Needed: the pinion that lets a 7.5 kW servo motor turn a robot's column. The motor hangs shaft down. Datum is its flange face, with distances along the shaft.

- Shaft: 32 mm h6, 50 mm long, with an M12 thread in its end. The key is 10 mm wide, stands 3 mm proud and lies from 8 to 44 mm.
- Driven wheel: 102 teeth, module 2.5, 20°, no profile shift. Its axis is 150 mm away, and its teeth lie from 83 to 107 mm.
- Room: a pocket 60 mm across beyond 85 mm, closed by a gearbox face at 113 mm. At the near end the motor's fixed spigot, 114 mm across, stands out to 4 mm.

The motor gives 88 N m at its peak and turns at up to 3,300 rpm, with constant reversals, in oil. The pinion must not creep on the shaft. We build 300 robots a year, with one each.

The centre distance leaves 2 × 150 / 2.5 − 102 = 18 teeth, enough to need no profile shift. They are 28 mm wide, 2 mm more than the wheel on each side. At 88 N m the tooth force is 3.9 kN and the root sees about 210 MPa, which suits hobbed and case-hardened 16MnCr5.

The teeth begin 81 mm from the motor but the shaft ends at 50, so the pinion is a long sleeve with a solid front, pierced only for a screw. Its ground bore is 0.03 mm under the shaft. It goes on hot, with the key as a second hold. An M12 screw, its head sunk in the toothed end, draws it home against the shaft's end.

The keyway is slotted in a blind bore, so it runs out into an 11 mm cross hole. Behind the teeth a neck of 36 mm, with 3 mm fillets, lets the hob run out.

CAD program (build123d, mm):

```python
"""Centre pinion."""

import math
from collections import namedtuple
from build123d import *

X, Y, Z = Vector(1, 0, 0), Vector(0, 1, 0), Vector(0, 0, 1)
HERE = Location()


def at(point, way=Z, across=None):
    """A place at that point, with its z along way."""
    return Plane(point, across or (Y if abs(way.X) > 0.9 else X), way).location


def polar(radius, angle):
    return radius * math.cos(math.radians(angle)), radius * math.sin(math.radians(angle))


def corners(points):
    """The wheels of an anticlockwise polygon whose corners (x, y, r) are rounded."""
    wheels = []
    for before, (x, y, r), after in zip(points[-1:] + points[:-1], points, points[1:] + points[:1]):
        back, on = (Vector(p[0] - x, p[1] - y).normalized() for p in (before, after))
        centre = Vector(x, y) + (back + on) * (r / abs(on.cross(back).Z))
        wheels.append((centre.X, centre.Y, math.copysign(r, on.cross(back).Z)))
    return wheels


def oblong(x0, x1, y0, y1, r):
    return corners([(x0, y0, r), (x1, y0, r), (x1, y1, r), (x0, y1, r)])


STOCK = 3  # on the faces of a casting that are machined
SHRINK = 0.03  # a pinion's bore (R6) is so much under its motor's h6 shaft, 0.01 to 0.045 tight; it goes on at 160 degrees C, and an end screw draws it home
LEAD = 0.8  # lead-in chamfer of a seat; a shallow relief has none
Seat = namedtuple("Seat", "place d depth cored over", defaults=(0, 0, STOCK + 1))  # a round face or a bore; cored: the opening that is there before
Flat = namedtuple("Flat", "place length width over corner", defaults=(STOCK + 1, 10))  # a plane face
BackFace = namedtuple("BackFace", "place d bore")  # a round face that is cut from behind, through its bore
Bores = namedtuple("Bores", "places d depth head sunk", defaults=(0, 0))  # drilled holes, with a counterbore
Taps = namedtuple("Taps", "places d depth pitch through", defaults=(0, False))
Reams = namedtuple("Reams", "places d depth")  # H7
PITCH = {3: 0.5, 4: 0.7, 5: 0.8, 6: 1, 8: 1.25, 10: 1.5, 12: 1.75, 16: 2, 20: 2.5, 24: 3}
CLEAR = {3: 3.4, 4: 4.5, 5: 5.5, 6: 6.6, 8: 9, 10: 11, 12: 13.5, 16: 17.5, 20: 22, 24: 26}  # ISO 273, medium
Motor = namedtuple("Motor", "name side flange circle screw spigot shaft shaft_length end_screw length socket_z socket_out socket_gap torque peak kg amps brake_amps cable plug")
LARGE = Motor("AC servo motor 180, 7.5 kW, 35 N m at stall, to 3300 rpm, 400 V, IP67, with 24 V brake, resolver and thermistor, keyed shaft 32 h6 tapped M12", 180, 18, 200, 12, 114.3, 32, 50, 12, 280, -250, 20, 47, 35, 88, 25, 18.4, 0.8, "4x4 PTFE", "M23 6")
MEDIUM = Motor("AC servo motor 130, 2.9 kW, 18.6 N m at stall, to 2200 rpm, 400 V, IP67, with 24 V brake, resolver and thermistor, keyed shaft 24 h6 tapped M6", 130, 12, 145, 8, 110, 24, 36, 6, 225, -200, 8, 34, 18.6, 45, 13, 7, 0.5, "4x1.5 PTFE", "M17 6")
SMALL = Motor("AC servo motor 100, 2 kW, 6.4 N m at stall, to 4000 rpm, 400 V, IP67, with 24 V brake, resolver, thermistor and potted leads, keyed shaft 16 h6 tapped M5", 100, 10, 115, 6, 80, 16, 30, 5, 185, -66, 0, 15, 6.4, 19, 6.5, 4.5, 0.4, "4x0.75 PTFE", "M12 power 6")
KEYS = {16: (5, 2), 24: (8, 3), 32: (10, 3)}  # DIN 6885: width, and height over the shaft
AXIS_1 = at((0, 0, 222))  # the gearbox's face, above the robot's underside
Gear = namedtuple("Gear", "module teeth shift z0 z1")
BACKLASH = 0.06  # each gear's teeth are so much thin
CENTRE_PINION = Gear(2.5, 18, 0, 4, 32)
MOTOR_PINION = Gear(1.5, 13, 0.4, 49, 70)
MOTOR_1_Z = 335
GEAR_FLOOR = 17
PINION_BEARING = (15, 35, 11)


def tip(gear):
    return gear.module * (gear.teeth / 2 + 1 + gear.shift)


def rim(gear):
    return [(tip(gear), gear.z0), (tip(gear), gear.z1)]


def with_run_out(gear, neck):
    """A pinion's teeth run out through the fillet of its neck."""
    return gear._replace(z0=gear.z0 - neck[3])


def pinion_cuts(keyway, outside, floor, top, screw, head=0, sunk=0):
    """A cross hole in which the keyway runs out, and the hole for the screw in the end of the motor's shaft."""
    run_out = keyway[2]
    return [Bores([at((outside, 0, run_out), X)], 2 * (floor - run_out) - 1, 12), Bores([at((0, 0, top))], CLEAR[screw], top - floor + 1, head, sunk)]


LARGE_BORE, MEDIUM_BORE = ((m.shaft - SHRINK) / 2 for m in (LARGE, MEDIUM))
PINION_DROP = MOTOR_1_Z - AXIS_1.position.Z
HANGING_PINION = CENTRE_PINION._replace(z0=PINION_DROP - CENTRE_PINION.z1, z1=PINION_DROP - CENTRE_PINION.z0)  # from its motor's face
CENTRE_PINION_SECTION = [(0, LARGE.shaft_length), (LARGE_BORE, LARGE.shaft_length), (LARGE_BORE, 7), (17, 6), (24, 6), (tip(CENTRE_PINION), 7), rim(HANGING_PINION)[1], (0, HANGING_PINION.z1)]
PINION_TIP = MOTOR_PINION.z1 + PINION_BEARING[2]
CENTRE_PINION_NECK = (36, 63, HANGING_PINION.z0, 3)
CENTRE_PINION_KEYWAY = (LARGE.shaft, 6, LARGE.shaft_length - 6)
END_SCREWS = {LARGE: (50, 80), MEDIUM: (75, PINION_TIP + GEAR_FLOOR), SMALL: (25, 46)}  # length, and the seat of the head from the motor's face
CENTRE_PINION_CUTS = pinion_cuts(CENTRE_PINION_KEYWAY, tip(CENTRE_PINION), LARGE.shaft_length, HANGING_PINION.z1, LARGE.end_screw, 20, HANGING_PINION.z1 - END_SCREWS[LARGE][1])


def belt(wheels, inset=0):
    """The outline of a belt laid anticlockwise round wheels (x, y, r); a negative r bends it inward."""
    wheels = [(x, y, r - inset) for x, y, r in wheels]
    after = wheels[1:] + wheels[:1]
    ways = [math.atan2(v - y, u - x) - math.acos((r - s) / math.hypot(u - x, v - y)) for (x, y, r), (u, v, s) in zip(wheels, after)]
    on = lambda wheel, way: Vector(wheel[0] + wheel[2] * math.cos(way), wheel[1] + wheel[2] * math.sin(way))
    edges = []
    for k, wheel in enumerate(wheels):
        turn = (ways[k] - ways[k - 1]) % math.copysign(math.tau, wheel[2])
        edges.append(Edge.make_three_point_arc(*(on(wheel, ways[k - 1] + turn * part) for part in (0, 0.5, 1))))
        edges.append(Edge.make_line(on(wheel, ways[k]), on(after[k], ways[k])))
    return Wire(edges)


def pad(wheels, z0, z1, edge=0, foot=0, draft=0, inset=0, place=HERE):
    """An outline drawn from z0 to z1 with draft; its edges are rounded by edge at z1 and by foot at z0."""
    first = Pos(0, 0, z0) * belt(wheels, inset)
    if draft:
        solid = Solid.make_loft([first, Pos(0, 0, z1) * belt(wheels, inset + abs(z1 - z0) * math.tan(math.radians(draft)))], ruled=True)
    else:
        solid = Solid.extrude(Face(first), (0, 0, z1 - z0))
    for radius, z in ((edge, z1), (foot, z0)):
        if radius:
            solid = solid.fillet(radius, [e for e in solid.edges() if all(abs((e @ t).Z - z) < 0.001 for t in (0, 1))])
    return place * solid


def section(points):
    """A face in the XZ plane through points (r, z); a third number rounds that corner."""
    ends = []
    for before, point, after in zip(points[-1:] + points[:-1], points, points[1:] + points[:1]):
        corner = Vector(point[0], 0, point[1])
        if len(point) == 2:
            ends.append((corner,))
            continue
        back, on = ((Vector(p[0], 0, p[1]) - corner).normalized() for p in (before, after))
        half = math.acos(back.dot(on)) / 2
        leg, rise = point[2] / math.tan(half), point[2] / math.sin(half) - point[2]
        ends.append((corner + back * leg, corner + (back + on).normalized() * rise, corner + on * leg))
    arcs = [Edge.make_three_point_arc(*end) for end in ends if len(end) == 3]
    return Face(Wire(arcs + [Edge.make_line(a[-1], b[0]) for a, b in zip(ends, ends[1:] + ends[:1])]))


def turned(points, place=HERE):
    return place * Solid.revolve(section(points), 360, Axis.Z)


def rod(d, z0, z1, place=HERE, bore=0):
    return turned([(bore / 2, z0), (d / 2, z0), (d / 2, z1), (bore / 2, z1)], place)


def drill_point(d, depth):
    return [(d / 2, -depth), (0, -depth - 0.3 * d * (d <= 25))]  # larger drills have a flat end


def cutters(feature):
    """What a machined feature takes away."""
    f = feature
    if isinstance(f, Seat):
        r = f.d / 2
        mouth = [(r, -LEAD), (r + LEAD, 0), (r + LEAD, f.over)] if f.depth > STOCK else [(r, f.over)]
        return [turned([(0, -f.depth), (r, -f.depth), *mouth, (0, f.over)], f.place)]
    if isinstance(f, Flat):
        return [pad(oblong(-f.length / 2, f.length / 2, -f.width / 2, f.width / 2, f.corner), 0, f.over, place=f.place)]
    if isinstance(f, BackFace):
        return [rod(f.d, 0, STOCK + 1, f.place)]
    if isinstance(f, Taps):
        pitch = f.pitch or PITCH[f.d]
        floor = [(0, -f.depth)] if f.through else [((f.d - pitch) / 2, -f.depth), *drill_point(f.d - pitch, f.depth + 2 * pitch)]
        points = [(f.d / 2, 0.5), (f.d / 2, -f.depth), *floor]
    elif isinstance(f, Reams):
        points = [(f.d / 2, 0.5), *drill_point(f.d, f.depth + 1)]
    else:
        points = [*([(f.head / 2, 0.5), (f.head / 2, -f.sunk), (f.d / 2, -f.sunk)] if f.head else [(f.d / 2, 0.5)]), *drill_point(f.d, f.depth)]
    return [turned([(0, 0.5), *points], place) for place in f.places]


def machine(features):
    """Cuts faces, then seats, then holes into the part that is being built."""
    for turn in range(3):
        if tools := [tool for f in features if turn == (2 if hasattr(f, "places") else bool(getattr(f, "depth", 0))) for tool in cutters(f)]:
            add(tools, mode=Mode.SUBTRACT, clean=False)


def flank_angle(gear, r, thin):
    """From the middle of a tooth to its flank at that radius, in degrees."""
    pitch, pressure = gear.module * gear.teeth / 2, math.radians(20)
    involute = lambda angle: math.tan(angle) - angle
    half = (gear.module * (math.pi / 2 + 2 * gear.shift * math.tan(pressure)) - thin) / (2 * pitch) + involute(pressure)
    return math.degrees(half - involute(math.acos(min(pitch * math.cos(pressure) / r, 1))))


def tooth_gaps(gear, thin=BACKLASH):
    """What the hob takes away; a tooth stands on +x."""
    root, top = tip(gear) - 2.25 * gear.module, tip(gear) + 0.1
    radii = [root + (top - root) * k / 4 for k in range(5)]
    angles = [flank_angle(gear, r, thin) for r in radii]
    near, far = ([Vector(*polar(r, start + way * angle), gear.z0) for r, angle in zip(radii, angles)] for start, way in ((0, 1), (360 / gear.teeth, -1)))
    over = Edge.make_three_point_arc(near[-1], (*polar(top, 180 / gear.teeth), gear.z0), far[-1])
    outline = Wire([Edge.make_spline(near), over, Edge.make_spline(far[::-1]), Edge.make_line(far[0], near[0])])
    gap = Solid.extrude(Face(outline), (0, 0, gear.z1 - gear.z0))
    return [Rot(0, 0, 360 * k / gear.teeth) * gap for k in range(gear.teeth)]


half_section = CENTRE_PINION_SECTION
gear = with_run_out(HANGING_PINION, CENTRE_PINION_NECK)
features = CENTRE_PINION_CUTS
keyway = CENTRE_PINION_KEYWAY
neck = CENTRE_PINION_NECK

with BuildPart() as wheel:
    revolve(section(half_section), Axis.Z)
    machine(features)
    if keyway:
        shaft, z0, z1 = keyway
        with Locations((shaft / 2, 0, (z0 + z1) / 2)):
            Box(2 * KEYS[shaft][1] + 0.6, KEYS[shaft][0], z1 - z0, mode=Mode.SUBTRACT)
    if neck:
        d, z0, z1, corner = neck
        add(turned([(d / 2, z0, corner), (2 * tip(gear), z0), (2 * tip(gear), z1), (d / 2, z1, corner)]), mode=Mode.SUBTRACT)
    add(tooth_gaps(gear), mode=Mode.SUBTRACT, clean=False)

result = wheel.part
```
